The rear of a drone's hull ends in an air grille. We want a surround that closes the gap between grille, hull and lid, and carries the lid's lines downward.

Datum: aircraft centre at arm height; y points to the rear, z up.
- Hull: its end face lies at y 512 at z 0 and draws in both ways, to y 505 at z 121.5 and y 503 at z -97. On the way down it reaches y 509.5 at z -42 and steps in to y 506 there. It is about 320 mm wide. Above z 108 its corners are cut back, so that at x ±161 the hull draws in to y 489 at z 121.5.
- Lid: its lower rim is at z 121.75. It ends at y 546, is 164 mm wide to each side, and has 45 degree corners that begin at x ±153.
- Grille: a 3 mm plate, x ±148, from z -87 up to the lid, with its outer face at y 544. It is screwed to the airframe and can carry your part. Its air slots lie within x ±137.

Loads are only handling and rotor wash. Rain, sun, -20 to 50 °C. Eighty aircraft a year, one each.

Eighty a year don't pay for a mould, and the shape has a leaning back edge and bevels on thin walls. So it is sintered from PA12 powder and painted, which also protects the nylon from sun.

It is a shell with 2 mm walls, 1.4 mm at the thinnest line of the bevel between face and floor, open toward the hull and the lid: two sides, a floor and a narrow face. The face lies at y 546, flush with the lid, and its upright edges repeat the lid's 45 degree corners. The back edge follows the hull from foot to lid, 0.6 to 1 mm off its end face, so the parts don't rub. Below arm height it runs from y 512.6 at z 0 to y 510.1 at z -42.6, steps in to y 507 there, 0.6 mm under the hull's own step, and runs on to y 504 at z -97. An upright edge would leave about 9.5 mm open at the foot. Above z 108, where the hull's corners are cut back, each side reaches forward along the cut, to y 490 at z 121.5. Without that, each side would leave a hole about 17 mm long and 13 mm high under the lid.

The opening is 282 mm wide and starts at z -83, clear of the air slots. The grille's edge lies behind the face, overlapped by 7 mm at the sides and 4 mm at the foot. That rim is the bonding surface, so the frame needs no screws of its own. It comes off together with the grille.

The part in CadQuery (millimetres):

```python
"""Tail frame. Drawn in place from the brief's datum, facing +y, the rear."""

import math

import cadquery as cq

MASK_WALL = 2
DECK_Z = 121.5
SPINE_HALF = 163
SPINE_END = 546
GRILLE_HALF = 144
GRILLE_BOTTOM = -97
GRILLE = 3
# The back edge, (y, z) from foot to lid: it steps in under the hull's step and reaches forward along the hull's cut corners.
BACK = [(504, GRILLE_BOTTOM), (507, -42.6), (510.1, -42.6), (512.6, 0), (506.4, 108), (490, DECK_Z)]


def mask_body(face, inset):
    """The frame's outside, with bevelled upright edges; with an inset, the room inside its walls. Its back follows the hull."""
    low = face[-1][1]
    back = [(y - 9 * inset, z + inset * (z in (DECK_Z, low))) for y, z in BACK]
    front = [(y - inset, z + inset * (z in (DECK_Z, low))) for y, z in face]
    half, end = SPINE_HALF - inset, SPINE_END - inset
    # Along each bevel, x + y is constant.
    bevel = SPINE_HALF - 12 + SPINE_END - inset * math.sqrt(2)
    side = [(half, 450), (half, bevel - half), (bevel - end, end)]
    plan = (
        cq.Workplane("XY")
        .polyline([*side, *[(-x, y) for x, y in reversed(side)]])
        .close()
        .extrude(200, both=True)
    )
    return cq.Workplane("YZ").polyline([*front, *back]).close().extrude(half, both=True).intersect(plan)


TAIL_FACE = [(SPINE_END, DECK_Z), (SPINE_END, GRILLE_BOTTOM + 8), (SPINE_END - 8, GRILLE_BOTTOM)]
GRILLE_Y = SPINE_END - MASK_WALL - GRILLE
GRILLE_FOOT = GRILLE_BOTTOM + 14

opening = cq.Workplane("XY", origin=(0, GRILLE_Y, GRILLE_FOOT)).box(
    2 * (GRILLE_HALF - 3), 560 - GRILLE_Y, 200 - GRILLE_FOOT, centered=(True, False, False)
)

result = mask_body(TAIL_FACE, 0).cut(mask_body(TAIL_FACE, MASK_WALL)).cut(opening)
```
